Behind an opening in a toy robot's helmet sits a glowing eye, and this part holds its lens and lamp and hides the inside of the head. It stands on the head's floor in a slot 39.2 mm long, 1.6 mm wide and 9 mm deep, walled only at its two ends and turned 40° from straight ahead, and a stop in the helmet comes down to 34.7 mm above the floor. From the slot's middle, seen from the robot's side, the opening has corners at (-10, 31), (-5, 20), (8, 13), (25, 12) and (25, 23) mm, and the helmet's inner face lies about 9 mm in front; the lens's flat foot is bounded by radii of 4.5 and 5.6 mm, 18 mm apart, with a gate stub on its thick end, and the lamp board, 20 × 10 mm, has one central screw and two lamps 11.6 mm apart.

The slot and the stop can hold the part by themselves, so it needs no screw to the head. It is a 1.5 mm plate on two 5 mm legs, 34.5 mm high, trapped with 0.2 mm of air when the helmet closes.

From the plate a thin wall runs forward round the opening and ends 0.2 mm short of the helmet. That shuts off the view into the head, and black ABS keeps the surround dark beside the lit lens.

The lens is cemented into a seat 0.5 mm deep with 0.1 mm of air all round. A pocket 2 mm across and 0.3 mm deeper takes the gate stub, so the lens lies flat.

Behind the plate a 5.2 mm post holds the lamp board 5.5 mm off. A window at each side of the post lets the lamps shine into the lens. The part is injection moulded.

CAD program (build123d, mm):

```python
"""Right eye socket."""

import cmath
import math
from functools import cache
from build123d import *

PLAN = Plane.XY
WALL = 1.5
DRAFT = 1
PIN_DRAFT = 0.6  # on bosses, ribs and wells
PILOT_D = 2.08
BOSS_D = 5.2
HEAD_Z = 141  # underside
HELMET_PLAN = [(-115, 13.5, 4), (-73, 44.5, 60), (-7, 44.5, 38), (22.3, 22.5)]  # half
HELMET_DRAFT, FACE_LEAN = 1.5, 4
LENS_FROM, LENS_TO, LENS_TOP = (-14, 37.5), (15.9, 12.5), 177  # the line on which an eye socket stands
EYE_RIM = [(25, 26.3), (-18.4, 33.5), (-13.4, 19.3), (2, 12.4), (25, 10.7)]  # the socket's wall behind the opening: along that line, and up from the head's floor
LENS_AT, LENS_TILT, LENS_SEAT = (-4.8, 24.8), -16, 0.5  # the middle of the lens's outer end on the socket, and how deep it is let in
LENS_L = 18
LENS_RS = (4.5, 5.6)
LENS_GATE_D, LENS_GATE_DEPTH = 2, 0.3  # the pocket in the seat for the vestige of the lens's gate
EYE_LAMP, EYE_GAP = (1.6, 22.8), 0.2  # the lamp board behind the socket, and the socket's air to the helmet
LAMP_STAND = 5.5


def tan(degrees):
    return math.tan(math.radians(degrees))


def both(half):
    """An outline from its half, mirrored about its first axis."""
    return [*half, *[(p[0], -p[1], *p[2:]) for p in half[::-1] if p[1]]]


def inset(corners, by):
    """The outline with its edges moved inward, all alike or each by its own amount."""
    p = [complex(*c[:2]) for c in corners]
    by = by if isinstance(by, list) else [by] * len(p)
    way = math.copysign(1, sum((a.conjugate() * b).imag for a, b in zip(p, p[1:] + p[:1])))
    normals = [1j * way * (b - a) / abs(b - a) for a, b in zip(p, p[1:] + p[:1])]
    moved = []
    for k, c in enumerate(corners):
        m, n = normals[k - 1], normals[k]
        turn = (m.conjugate() * n).imag
        q = p[k] + 1j * (by[k] * m - by[k - 1] * n) / turn
        r = max(c[2] - math.copysign(1, turn * way) * by[k], 0.2) if len(c) > 2 and c[2] else 0
        moved.append((q.real, q.imag, r))
    return moved


def stroke(points, wide):
    """The outline of a line of that width through the points."""
    p = [complex(*c) for c in points]
    ways = [(b - a) / abs(b - a) for a, b in zip(p, p[1:])]
    mitres = [1j * wide * (a + b) / abs(a + b) ** 2 for a, b in zip(ways[:1] + ways, ways + ways[-1:])]
    return [(q.real, q.imag) for s in (1, -1) for q in [c - s * m for c, m in zip(p, mitres)][::s]]


def outline(corners, plane=PLAN, height=0):
    """The closed wire through the corners, with an arc at each that has a radius."""
    p = [complex(*c[:2]) for c in corners]
    runs = []
    for k, c in enumerate(corners):
        a, b = (q / abs(q) for q in (p[k - 1] - p[k], p[(k + 1) % len(p)] - p[k]))
        r, half = c[2] if len(c) > 2 else 0, abs(cmath.phase(a / b)) / 2
        run = [a * r / math.tan(half), (a + b) / abs(a + b) * (r / math.sin(half) - r), b * r / math.tan(half)] if r else [0]
        runs.append([plane.from_local_coords(((p[k] + q).real, (p[k] + q).imag, height)) for q in run])
    edges = []
    for run, after in zip(runs, runs[1:] + runs[:1]):
        edges += [Edge.make_three_point_arc(*run)] if len(run) > 1 else []
        edges.append(Edge.make_line(run[-1], after[0]))
    return Wire(edges)


def prism(corners, start, end, draft=0, plane=PLAN, wall=0):
    """A sketch extruded from one height to another, narrowing by its draft (one angle, or one for each edge)."""
    first = inset(corners, wall) if wall else corners
    if not draft:
        return Solid.extrude(Face(outline(first, plane, start)), plane.z_dir * (end - start))
    drafts = draft if isinstance(draft, list) else [draft] * len(corners)
    last = inset(first, [tan(d) * abs(end - start) for d in drafts])
    return Solid.make_loft([outline(first, plane, start), outline(last, plane, end)], ruled=True)


def peg(at, d, start, end, draft=0, plane=PLAN):
    """A round boss or hole of diameter d at its start, narrowing by its draft."""
    base = Plane(plane.from_local_coords((at[0], at[1], start)), x_dir=plane.x_dir, z_dir=plane.z_dir * math.copysign(1, end - start))
    long = abs(end - start)
    return Solid.make_cone(d / 2, d / 2 - tan(draft) * long, long, base) if draft else Solid.make_cylinder(d / 2, long, base)


def common(first, *others):
    for other in others:
        first = Part((first & other).solids())
    return first


def boss(at, tip, root, plane=PLAN, d=BOSS_D):
    """A screw boss from its free end to just inside the wall that it stands on."""
    return peg(at, d, tip, root, -PIN_DRAFT, plane)


def pilot(at, mouth, end, plane=PLAN):
    """The cored hole in which a screw forms its thread."""
    return peg(at, PILOT_D, mouth, end, PIN_DRAFT, plane)


def lamp_post(base):
    """The boss behind a lens for its lamp board, with its pilot hole."""
    return boss((0, 0), base - LAMP_STAND, base + 0.2), pilot((0, 0), base - LAMP_STAND, base + 1.5)


def helmet_plan(wall=0):
    drafts = [HELMET_DRAFT] * 8
    drafts[3] = FACE_LEAN
    return prism(both(HELMET_PLAN), HEAD_Z - 1, 215, drafts, wall=wall)


def lens_plane(side=-1):
    """The middle of an eye socket's foot; its normal points out of the head."""
    (x0, y0), (x1, y1) = LENS_FROM, LENS_TO
    return Plane(((x0 + x1) / 2, side * (y0 + y1) / 2, HEAD_Z + WALL), x_dir=(side * (x0 - x1), y0 - y1, 0), z_dir=(y0 - y1, side * (x1 - x0), 0))


def lens_seat(side=-1):
    """Of a lens on its socket."""
    return Location((-side * LENS_AT[0], LENS_AT[1], WALL / 2 - LENS_SEAT), (0, 0, LENS_TILT if side < 0 else 180 - LENS_TILT))


@cache
def make_right_eye_socket():
    """It looks along z, and its wall reaches the helmet all round the opening. It stands on two legs at y = 0 and carries the lamp."""
    half, top, end = math.dist(LENS_FROM, LENS_TO) / 2, LENS_TOP - HEAD_Z - WALL, EYE_RIM[0][0] + 1
    plate = [(-half, 0), (5 - half, 0), (9 - half, 14), (2, 11), (half - 7, 9.6), (half - 5, 0), (half, 0), (half, 9.6), (end, 9.6), (end, 27.6), (4, top), (-half, top)]
    post, hole = lamp_post(-WALL / 2)
    with BuildPart() as socket:
        add(prism(plate, -WALL / 2, WALL / 2))
        add(common(prism(stroke(EYE_RIM, WALL - 0.1), 0, 11, PIN_DRAFT), prism(plate, 0, 12, wall=0.1)))
        add(lens_plane().to_local_coords(helmet_plan(WALL + EYE_GAP)), mode=Mode.INTERSECT)
        with Locations(EYE_LAMP):
            add(post)
            add(hole, mode=Mode.SUBTRACT)
        with BuildSketch(Plane(lens_seat())):  # the lens's seat
            Circle(LENS_RS[0] + 0.1)
            with Locations((LENS_L, 0)):
                Circle(LENS_RS[1] + 0.1)
            make_hull()
        extrude(amount=LENS_SEAT, mode=Mode.SUBTRACT)
        add(lens_seat() * peg((LENS_L + LENS_RS[1], 0), LENS_GATE_D, -LENS_GATE_DEPTH, LENS_SEAT, -DRAFT), mode=Mode.SUBTRACT)
        with BuildSketch(Plane(lens_seat())):  # a window at each side of the post
            Circle(3)
            with Locations((LENS_L - 2, 0)):
                SlotOverall(10.5, 6.6)
        extrude(amount=-WALL, mode=Mode.SUBTRACT)
    return socket.part


result = make_right_eye_socket()
```
